- Job: close the top of a robot's lift column, stop the arm at the top of its travel and carry a lamp board. 150 a year.
- Datum: the robot's main axis, x right, y to the rear; z = 0 is the column's top face.
- Column: M5 threads at (−36, 101.5), (−46, 153), (46, 153), whose screws also hold the cap above; M3 thread at (39.5, 95.5).
- A light band 5 thick surrounds the part, between column and cap, and must not be squeezed. Stay within x −70 to 55, y 78 to 165.
- A counterweight, x −37 to 36, y 113.5 to 160.5, rises 9 above z = 0 and may overshoot by 8.
- An idler 26 across, x 21.5 to 33.5, has its axis at y 112, z −8; it adjusts 2 upward.
- A bumper under the part, 5 thick, 70 Shore A, x ±17, y 85.5 to 101.5, with a tongue x ±7.5 forward to y 80.5, stops an arm of about 3 kg at 600 mm/s and, through the lift belt, the counterweight of about 2.7 kg.
- M3 screws: lamp board at (−59.5, 89), (42, 89), (−59.5, 145); a guard below at (23, 88.5), (32, 88.5).

The band fixes the thickness: the plate must stand above it to take the cap screws' clamping force. Sheet varies by some tenths, so at 5 mm, the band's own thickness, a thin plate would let the cap squeeze a thick band by the difference. The plate is therefore 6 mm thick, which gives the band a nominal 1 mm of play and lifts the cap by as much. With 5 mm of cap under their heads, the M5 × 20 cap screws still reach 9 mm into the column. One thickness and an open outline suit a laser-cut 6061 blank, with the holes drilled and tapped afterwards and the plate anodised.

The counterweight reaches farther back than the plate's rear edge at y = 159, so its opening runs out at the rear and makes a U. It clears the weight by 1 mm at the front and sides. On the right the opening runs forward to y = 98, which lets the idler's flanges rise into the plate.

The front bar backs the bumper, and a 16 mm wide tongue supports the bumper's own tongue. Arm and counterweight bring 0.5 × 5.7 kg × (0.6 m/s)² = 1.03 J; if bumper and plate give about 2 mm, the load peaks near 2 × 1.03 J / 2 mm = 1 kN. It pushes up at about x = 0, y = 91, in front of the triangle of the M5 screws (in 5.5 mm holes), so the front left M5 screw and the M3 screw into the column carry about half each. An M3 screw of class 8.8 bears over 2 kN. The weakest section is the 13 mm wide bar in front of the idler, at the guard's thread at x = 23: 500 N × 16.5 mm / (10 × 6² / 6 mm³) = 138 MPa, against a yield strength of 240 MPa for 6061-T6. It holds 1.7 times over, but in the softer T4 it might not, so the blank must be T6. The right leg is only 9.5 mm wide beside the weight, so it widens at the rear round its M5 screw. The M3 screw into the column is countersunk and holds the plate before the cap goes on.

CAD program (CadQuery, mm):

```python
"""Head plate."""

import cadquery as cq

BACK_R = 176
BAND_T = 5
PLATE_T = BAND_T + 1  # stands above the light band, so that the cap can't squeeze it
SPINE_X = 42
PORTS = [(-36, 101.5), (-46, 153), (46, 153)]
LIFT_Y = 112
WEIGHT_X = (-37, 36)
WEIGHT_Y = (113.5, 160.5)
HOLLOW = (WEIGHT_X[0] - 1, WEIGHT_X[1] + 1, WEIGHT_Y[0] - 1, WEIGHT_Y[1] + 1)
GUARD_X = 27.5
GUARD_Y = 98
GUARD_HOLES = [(9.5, -4.5), (9.5, 4.5)]
HEAD_HOLE = [(SPINE_X - 2.5, 95.5)]
LAMP_HOLES = [(-59.5, 89), (42, 89), (-59.5, 145)]

GUARD_SCREWS = [(GUARD_X + across, GUARD_Y - along) for along, across in GUARD_HOLES]


def patch(x0, x1, y0, y1, r):
    return (
        cq.Workplane("XY")
        .center((x0 + x1) / 2, (y0 + y1) / 2)
        .rect(x1 - x0, y1 - y0)
        .extrude(PLATE_T)
        .edges("|Z")
        .fillet(r)
    )


plate = (
    patch(-64, 46.5, 85, 159, 3)
    .union(patch(-8, 8, 80, 100, 3))
    .union(patch(30, 52, 146, 159, 3))
    .cut(patch(*HOLLOW[:3], BACK_R, 1))  # counterweight and idler rise into the cap
    .cut(patch(18, HOLLOW[1], LIFT_Y - 14, LIFT_Y + 14, 2))
)

plate = plate.faces(">Z").workplane(origin=(0, 0, 0)).pushPoints(PORTS).hole(5.5)
plate = plate.faces(">Z").workplane(origin=(0, 0, 0)).pushPoints(LAMP_HOLES + GUARD_SCREWS).hole(3)

# Countersinks for ISO 10642 heads.
plate = plate.faces(">Z").workplane(origin=(0, 0, 0)).pushPoints(HEAD_HOLE).cskHole(3.4, 2 * 1.12 * 3, 90)

result = plate
```
